- The first link of a wafer robot's arm is open underneath at its elbow end, where fitters put in a cable tube and thread the cables. This part closes the opening and keeps belt dust away from the wafers.
- Datum: the elbow's axis and the link's underside; x points away from the shoulder.
- A recess 3 mm deep surrounds the opening. It starts with a straight edge at x = -98 mm, is 147 mm wide at x = -75 mm, and ends in a radius of 63.5 mm about the axis.
- M3 threads in the recess: x -91, y ±58; x -10, y ±58; x 49, y ±30 mm.
- As the arm swings, this end passes 3 mm above the roof of a motor housing.
- No load but its own weight. Air at 15 to 35 °C.
- It comes off whenever the elbow's cables are serviced.
- Quantity: 200 a year.

With only 3 mm between the link and the motor housing, the cover has to end flush with the link's underside. So it is a flat 3 mm plate that fills the recess.

I laser cut it from 6061, which needs no tooling at 200 a year. It is then countersunk, tumbled to take off the sharp edges, and painted.

- The outline follows the recess with a gap of 0.2 mm, so the cover drops in and comes out easily. That makes it 161 mm long and 146.6 mm wide, with a 63.3 mm radius at the tip and 4 mm corners at the straight edge.
- Six countersunk M3 screws hold it. Their heads need about 1.7 mm of the 3 mm, so they lie flush and metal remains under them. Button heads would take 1.65 mm of the 3 mm clearance.

It carries nothing, so it has no ribs or folds.

The model, in build123d:

```python
"""Link 1 cover. Here x starts at the shoulder's axis, so the elbow's axis, the brief's datum, is at x = 350; z = 0 is the link's underside."""

from dataclasses import dataclass
from math import asin, atan2, cos, hypot, pi, sin
from build123d import *

LINK_L = 350
LINK1_R = (70, 66)
LINK1_KNEE = (275, 76)
LID_RIM = 2.5
LID_END = 296
LINK_WALL = 6
POCKET_R = 8.5
UNDER_T = 3
UNDER_START = 252
RING_SEAT = 8
METRIC = {2: (0.4, 2.4, 4.4, 3.8, None, 1.5), 2.5: (0.45, 2.9, 5.5, 4.5, None, 2), 3: (0.5, 3.4, 6, 5.5, (5.7, 1.65), 2.5), 4: (0.7, 4.5, 8, 7, (7.6, 2.2), 3),
          5: (0.8, 5.5, 10, 8.5, (9.5, 2.75), 4), 6: (1, 6.6, 11, 10, (10.5, 3.3), 5), 8: (1.25, 9, 15, 13, (14, 4.4), 6)}
Z = Vector(0, 0, 1)
CUT = Mode.SUBTRACT
KEEP = Mode.INTERSECT
SIDES = (-1, 1)


@dataclass
class Screws:
    """Like screws that enter at points along way; heads lie sink deep, and the thread begins grip behind the entry."""
    kind: str
    d: float
    length: float
    way: Vector
    points: list
    grip: float = 0
    sink: float = 0

    @property
    def name(self):
        return "Jack post" if self.kind == "Jack" else f"{self.kind} screw M{self.d}x{self.length}"

    def entries(self, at=Pos()):
        return [at * Plane(point, z_dir=-self.way).location for point in self.points]


@dataclass(frozen=True)
class Reducer:
    """A hollow strain wave unit of the hat type: the flanged housing holds the flexspline, and the output is the circular spline.
    Seat of the flange on z = 0; the output points up, and enters its link at out_z."""
    flange: float
    flange_t: float
    pcd: float
    screw: float
    body: float
    depth: float
    out_z: float
    out_d: float
    out_pcd: float
    out_count: int
    in_z: float
    in_d: float
    in_pcd: float
    shaft: float
    bore: float

    @property
    def pulley(self):
        return Pos(0, 0, self.in_z - RING_SEAT)


def pairs(places, z):
    """Places on both sides of y = 0."""
    return sorted({(x, side * y, z) for x, y in places for side in SIDES})


SIZE_25 = Reducer(115, 9, 102, 4, 90, 27.5, 21, 76, 57, 12, -33.5, 42, 35.5, 35, 29)
UNDER_SCREWS = Screws("Countersunk", 3, 10, Z, pairs([(259, 58), (340, 58), (399, 30)], 0), UNDER_T)


def prism(sketch, span, mode=Mode.ADD, plane=Plane.XY):
    extrude(plane.offset(min(span)) * sketch, amount=max(span) - min(span), dir=plane.z_dir, mode=mode)


def drill(profile, places):
    """Holes of one profile (radius, depth) at places."""
    points = [(0, 0, -profile[0][1]), *((r, 0, -depth) for r, depth in profile), (0, 0, -profile[-1][1])]
    tool = Solid.revolve(Face(Wire.make_polygon(points)), 360, Axis.Z)
    add([tool.moved(place) for place in places], mode=CUT)


def clear(screws, *places):
    """Clearance holes, with their counterbores or countersinks."""
    r, bore, head = METRIC[screws.d][1] / 2, METRIC[screws.d][2] / 2, 1.12 * screws.d + screws.sink
    mouth = [(head, 0), (r, head - r)] if screws.kind == "Countersunk" else [(bore, 0), (bore, screws.sink), (r, screws.sink)] if screws.sink else [(r, 0)]
    drill([*mouth, (r, screws.grip)], [entry for at in places or [Pos()] for entry in screws.entries(at)])


def tangent(centre, radius, point, way):
    """Where a line from a point on +y touches a circle about (centre, 0); way is 1 if the point lies ahead of it."""
    angle = atan2(point[1], point[0] - centre) + way * (pi / 2 - asin(radius / hypot(point[0] - centre, point[1])))
    return centre + radius * cos(angle), radius * sin(angle)


def link_outline(length, radii, knee=None, inset=0, span=None):
    """Two round ends joined by straight sides that bend at the knee; span keeps only that stretch."""
    root, tip = radii[0] - inset, radii[1] - inset
    knee = knee and (knee[0], knee[1] - inset)
    side = [tangent(0, root, knee, 1), knee, tangent(length, tip, knee, -1)] if knee else [(0, root), (length, tip)]
    with BuildSketch() as outline:
        with BuildLine():
            Polyline(*side)
            Polyline(*((x, -y) for x, y in side))
            for (x, y), end in ((side[0], -root), (side[-1], length + tip)):
                ThreePointArc((x, y), (end, 0), (x, -y))
        make_face()
        if span:
            with Locations((sum(span) / 2, 0)):
                Rectangle(span[1] - span[0], 4 * root, mode=KEEP)
            fillet([v for v in outline.vertices() if round(v.X, 3) in span], POCKET_R if inset >= LINK_WALL else 4)
    return outline.sketch


def round_the_joint(shape, span):
    """A lid's end goes round the flange of the next joint"""
    with BuildSketch() as outline:
        add(shape)
        if span and LID_END - LINK_WALL < span[1] < LINK_L:
            with Locations((LINK_L, 0)):
                Circle(SIZE_25.flange / 2 + 1 + LID_END - span[1], mode=CUT)
            fillet(outline.vertices().sort_by_distance((LINK_L, 0, 0))[:2], 20)
    return outline.sketch


def link1_outline(inset=0, span=None):
    return round_the_joint(link_outline(LINK_L, LINK1_R, LINK1_KNEE, inset, span), span)


outline = link1_outline(LID_RIM + 0.2, (UNDER_START + 0.2, 500))
t = UNDER_T
screws = UNDER_SCREWS

with BuildPart() as cover:
    prism(outline, (0, t * screws.way.Z))
    clear(screws, Pos(0, 0, -screws.points[0][2]))

result = cover.part
```
